- Running surface of a drum that carries a robot's wheel along wet 51 mm heating pipes.
- Datum is its inner face, which lies against a guide flange of 225 mm diameter. The pipe's centre is normally 37 mm out from there, and wanders about 10 mm.
- It sits on an aluminium core: 105.7 mm diameter from 12 to 78 mm, then a 114 mm lip to 82 mm.
- Four M10 screw heads stand 10 mm out of the flange, inside a 116 mm circle.
- A 250 mm tyre turns on the same axle and must hang clear of the floor even when the pipe lies on it.
- Load 613 N; driving torque up to 70 N m, all of it through this part.
- 240 a year, no moulds.

Grip on wet pipe asks for polyurethane. Without a mould, it is turned from thick-walled tube and bonded to the core.

The tyre clears the floor only if the drum is larger than 250 − 2 × 51 = 148 mm. At 165 mm, the tyre hangs 8.5 mm up. Towards the flange, the tread widens to 180 mm in a cone that ends 22 mm out. A wandering pipe meets this cone while still about 1 mm off the flange, and is turned back.

The bond covers 106 mm diameter over about 65 mm. At 70 N m it carries 70,000 / (π × 106 × 65 × 53) = 0.06 MPa, so no key is needed in the soft material.

A recess of 120 × 12 mm clears the screw heads by 2 mm, and a counterbore takes the core's lip. Three grooves, 2 mm wide and 1.5 mm deep, run round the tread.

The part in build123d (millimetres):

```python
"""Drum tread. z runs outward along the axle; the inner face, the brief's datum, lies at z = 108."""

import math
from build123d import *

LEAD_IN = 0.5
TYRE_U = (20, 100)
WHEEL_PCD = 100
FLANGE_T = 8
DRUM_U = (TYRE_U[1] + FLANGE_T, 190)
DRUM_D, DRUM_ROOT_D, DRUM_CONE, DRUM_GROOVES = 165, 180, 22, (150, 162, 174)
CORE_D = 106
CORE_LIP_D = 114
CORE_LIP = 4
CORE_NECK = 12
TREAD_PLAY = 0.4  # round the core's lip, on the diameter, and behind it


def outline(corners):
    """A face through the corners (u, v) or (u, v, radius)."""
    points, turns, edges = [Vector(c[0], c[1]) for c in corners], [], []
    for k, (p, c) in enumerate(zip(points, corners)):
        a, b = (points[k - 1] - p).normalized(), (points[(k + 1) % len(points)] - p).normalized()
        r, half = c[2] if len(c) > 2 else 0, math.radians(a.get_angle(b)) / 2
        turns.append((p + a * (r / math.tan(half)), p + (a + b).normalized() * (r / math.sin(half) - r), p + b * (r / math.tan(half))) if r else (p,))
    for turn, following in zip(turns, turns[1:] + turns[:1]):
        if len(turn) == 3:
            edges.append(Edge.make_three_point_arc(*turn))
        if (following[0] - turn[-1]).length > 1e-6:
            edges.append(Edge.make_line(turn[-1], following[0]))
    face = Face(Wire(edges))
    return face if face.normal_at().Z > 0 else -face


def turned(corners):
    """Half the section of a round piece about z, through (diameter, z) or (diameter, z, chamfer)."""
    points, cut = [Vector(c[0] / 2, c[1]) for c in corners], []
    for k, (p, c) in enumerate(zip(points, corners)):
        cut += [p + (q - p).normalized() * c[2] for q in (points[k - 1], points[(k + 1) % len(points)])] if len(c) > 2 else [p]
    return Plane.XZ * outline([(p.X, p.Y) for p in cut])


def ring(bore, outside, z0, z1, edge=0):
    broken = (edge,) if edge else ()
    inner = broken if bore else ()
    return turned([(bore, z0, *inner), (outside, z0, *broken), (outside, z1, *broken), (bore, z1, *inner)])


(back, face), room, seat = DRUM_U, WHEEL_PCD + 20, DRUM_U[1] - CORE_LIP - TREAD_PLAY
with BuildPart() as tread:
    revolve(turned([(room, back), (DRUM_ROOT_D, back), (DRUM_ROOT_D, back + 3), (DRUM_D, back + DRUM_CONE), (DRUM_D, face, 3), (CORE_LIP_D + TREAD_PLAY, face), (CORE_LIP_D + TREAD_PLAY, seat),
                    (CORE_D, seat, LEAD_IN), (CORE_D, back + CORE_NECK), (room, back + CORE_NECK)]))
    for u in DRUM_GROOVES:
        revolve(ring(DRUM_D - 3, DRUM_D + 2, u, u + 2), mode=Mode.SUBTRACT)

result = tread.part
```
